Inside a waiter robot, the two thin halves of its skirt need a firm hold about 690 mm above the floor, where they meet at the sides. The part reaches them from two 20 mm square steel uprights, centred 48 mm to each side of the centre plane and 24 mm behind the seam plane; at 687 mm up, the skirt's inner face lies about 161 mm from the centre plane and leans inward by about 10 degrees, and each half has an M4 screw 14 mm from the seam. A cable loom rises on the centre line in the seam plane and needs a 15 mm passage; the load is under 30 N of skirt plus knocks from chairs, and 200 are needed a year.

Four screw points and two uprights lie at nearly one height, so a single flat strip can join them. It is 3 mm S235, laser-cut and bent, and welded to the uprights so that it can't shift when a chair hits the skirt.

The strip is 48 mm wide. Two notches in its rear edge fit round the uprights, with 0.6 mm of play across, and locate it for welding. At each end two tabs, 18 mm wide, are bent up: one for the front half and one for the rear, so that either half comes off alone. The tabs lean with the skin and lie flat against it, which keeps the screws from distorting thin plastic.

Each tab is tapped M4, as nobody can hold a nut inside a closed skirt. A 20 mm hole in the middle takes a grommet with a 15 mm bore for the loom.

CAD program (CadQuery, mm):

```python
"""Upper stay."""

import math
import cadquery as cq

FRONT, BACK, LEFT, RIGHT = -1, 1, 1, -1
SIDES = (LEFT, RIGHT)
WALL, BOND, SEAM_LEAN = 2.5, 0.2, 0.03  # shell wall, glue line, draft at the side seams
SKIRT = [(170, 223, 260, 191, 2.6, 0, 2.1, 5), (300, 209, 243, 177, 2.55, 0, 2.1, 12), (450, 194, 230, 162, 2.6, 0, 2.1, 28), (600, 178, 211, 146, 2.7, 0, 2.2, 34),
         (720, 158, 186, 128, 2.8, 0, 2.4, 34), (800, 136, 158, 104, 3, 0, 2.6, 22), (855, 111, 133, 76, 3.4, 0, 2.8, 0), (920, 102, 123, 64, 3.4, 0, 2.8, 0)]
APRON_CROWN, APRON_RIDGE = 0.2, 0.25  # the share of the round that the apron keeps, and the share of its depth over which each corner ridge is rounded
GROMMET_HOLE = 20
STAY_LEAD = (0, 0)
TUBE = 20
UPRIGHT_X = 48
UPRIGHT_Y = (-65, 24)
UPRIGHT_PLAY = 0.6
UPRIGHTS = [(s * UPRIGHT_X, y) for y in UPRIGHT_Y for s in SIDES]
STAY_Z, STAY_W, STAY_T, STAY_TAB, STAY_SCREW = (400, 665), 48, 3, 18, (14, 22)  # stays of the skirt; a screw lies this far from the seam and over the stay


def beside(points, distance):
    """A polyline moved to its left, with mitred corners."""
    ways = [(cq.Vector(*b) - cq.Vector(*a)).normalized() for a, b in zip(points, points[1:])]
    lefts = [cq.Vector(-w.y, w.x) for w in (ways[0], *ways, ways[-1])]
    moved = [cq.Vector(*p) + (a + b) * (distance / (1 + a.dot(b))) for p, a, b in zip(points, lefts, lefts[1:])]
    return [(p.x, p.y) for p in moved]


def folded(plane, points, thick, radius, width):
    """Sheet with one upward bend, which lies to the left of the polyline and evenly about the plane."""
    other = beside(points, thick)
    sheet = cq.Workplane(plane).workplane(offset=-width / 2).polyline([*points, *other[::-1]]).close().extrude(width)
    for corner, r in ((other[1], radius), (points[1], radius + thick)):
        middle = plane.toWorldCoords(corner).toTuple()
        sheet = sheet.edges(cq.selectors.NearestToPointSelector(middle)).fillet(r)
    return sheet


def blend(rows, count):
    """Rows at even steps, on curves that pass through the given ones and never overshoot them."""
    steps = [math.hypot(b[0] - a[0], max(abs(v - u) for u, v in zip(a[1:4], b[1:4]))) for a, b in zip(rows, rows[1:])]
    rates = [[(v - u) / h for u, v in zip(a, b)] for a, b, h in zip(rows, rows[1:], steps)]
    slopes = [rates[0], *([2 * p * q / (p + q) if p * q > 0 else 0 for p, q in zip(a, b)] for a, b in zip(rates, rates[1:])), rates[-1]]
    out = []
    for i in range(count):
        s, k = i * sum(steps) / (count - 1), 0
        while k < len(steps) - 1 and s > steps[k]:
            s, k = s - steps[k], k + 1
        t, h = s / steps[k], steps[k]
        out.append([(1 + 2 * t) * (1 - t) ** 2 * a + t * (1 - t) ** 2 * h * p + t * t * (3 - 2 * t) * b + t * t * (t - 1) * h * q
                    for a, b, p, q in zip(rows[k], rows[k + 1], slopes[k], slopes[k + 1])])
    return out


def flattened(sag, apron):
    """How far the skin falls back from the middle of the apron, where the round front would fall back by sag."""
    ridge = apron / (1 - APRON_CROWN)
    past, soft = sag - ridge, APRON_RIDGE * ridge
    return APRON_CROWN * sag + (1 - APRON_CROWN) * ((past + soft) ** 2 / (4 * soft) if abs(past) < soft else max(past, 0))


def quarter(row, side, count):
    """Evenly spaced points of a row, from the left seam to the middle of the front or the back."""
    z, wide, front, back, full_front, facet, full_back, apron = row
    deep, n, c, apron = (front + apron, full_front, facet, apron) if side == FRONT else (back, full_back, 0, 0)
    fine = []
    for k in range(201):
        x, y = abs(math.cos(k * math.pi / 400)), math.sin(k * math.pi / 400)
        r = ((x**n + y**n + (c * (x + y)) ** n) / (1 + c**n)) ** (-1 / n)
        fine.append(((wide - SEAM_LEAN * deep * y * r) * x * r, side * (deep - apron - flattened(deep * (1 - y * r), apron))))
    run = [0]
    for a, b in zip(fine, fine[1:]):
        run.append(run[-1] + math.dist(a, b))
    points = []
    for k in range(count + 1):
        s = run[-1] * k / count
        i = max(j for j in range(200) if run[j] <= s)
        t = (s - run[i]) / (run[i + 1] - run[i])
        points.append(cq.Vector(*(u + (v - u) * t for u, v in zip(fine[i], fine[i + 1])), z))
    return points


def around(row, side, count):
    """The points of one half of a row, anticlockwise from above, which run a step past each seam."""
    left = quarter(row, side, count)
    left = [left[0] * 2 - left[1], *left]
    return (left + [cq.Vector(-p.x, p.y, p.z) for p in left[-2::-1]])[::side]


def outline(points):
    spline = cq.Edge.makeSpline(points, parameters=list(range(len(points))))
    return cq.Wire.assembleEdges([spline, cq.Edge.makeLine(points[-1], points[0])])


def body(side):
    """The smooth solid of one half of the skirt."""
    return cq.Solid.makeLoft([outline(around(row, side, 24)) for row in blend(SKIRT, 37)])


def seat_on(solid, start, end):
    """The plane that touches the solid where a line first meets it; its z points outward."""
    start, end = cq.Vector(*start), cq.Vector(*end)
    inside = cq.Edge.makeLine(start, end).intersect(solid)
    hit = min(inside.Vertices(), key=lambda v: (v.Center() - start).Length)
    skin = min(solid.Faces(), key=lambda f: f.distance(hit))
    normal = skin.normalAt(hit.Center())
    normal = normal if normal.dot(end - start) < 0 else normal * -1
    return cq.Plane(hit.Center(), normal.cross(cq.Vector(0, 0, 1)), normal)


def pin_through(plane, d, deep=8):
    return cq.Workplane(plane).workplane(offset=-deep).circle(d / 2).extrude(2 * deep)


def stay_tabs(level):
    tabs = []
    for half in (FRONT, BACK):
        skirt = body(half)
        y, z = half * STAY_SCREW[0], level + STAY_SCREW[1]
        for s in SIDES:
            seat = seat_on(skirt, (s * 400, y, z), (0, y, z))
            tabs.append(cq.Plane(seat.origin - seat.zDir * (WALL + 1.5 * BOND), seat.xDir, seat.zDir))
    return tabs


level = STAY_Z[1]

tabs = stay_tabs(level)
base = cq.Workplane("XY", origin=(0, 0, level))
uprights = (
    base.pushPoints([(x + math.copysign(UPRIGHT_PLAY / 2, x), y) for x, y in UPRIGHTS[2:]])
    .rect(TUBE + UPRIGHT_PLAY, TUBE)
    .extrude(STAY_T)
    .edges("|Z")
    .fillet(2)
)
stay = (
    base.rect(2 * round(tabs[0].origin.x - 14), STAY_W)
    .extrude(STAY_T)
    .cut(uprights)
    .cut(base.center(*STAY_LEAD).circle(GROMMET_HOLE / 2).extrude(STAY_T))
)
for tab in tabs:
    out = cq.Vector(tab.zDir.x, tab.zDir.y, 0)
    lean = tab.zDir.z / out.Length
    drop = tab.origin.z - level
    section = cq.Plane(tab.origin, out, out.cross(cq.Vector(0, 0, 1)))
    stay = stay.union(folded(section, [(-25, -drop), (drop * lean, -drop), (-9 * lean, 9)], STAY_T, STAY_T, STAY_TAB))
for tab in tabs:
    stay = stay.cut(pin_through(tab, 4))  # tapped

result = stay
```
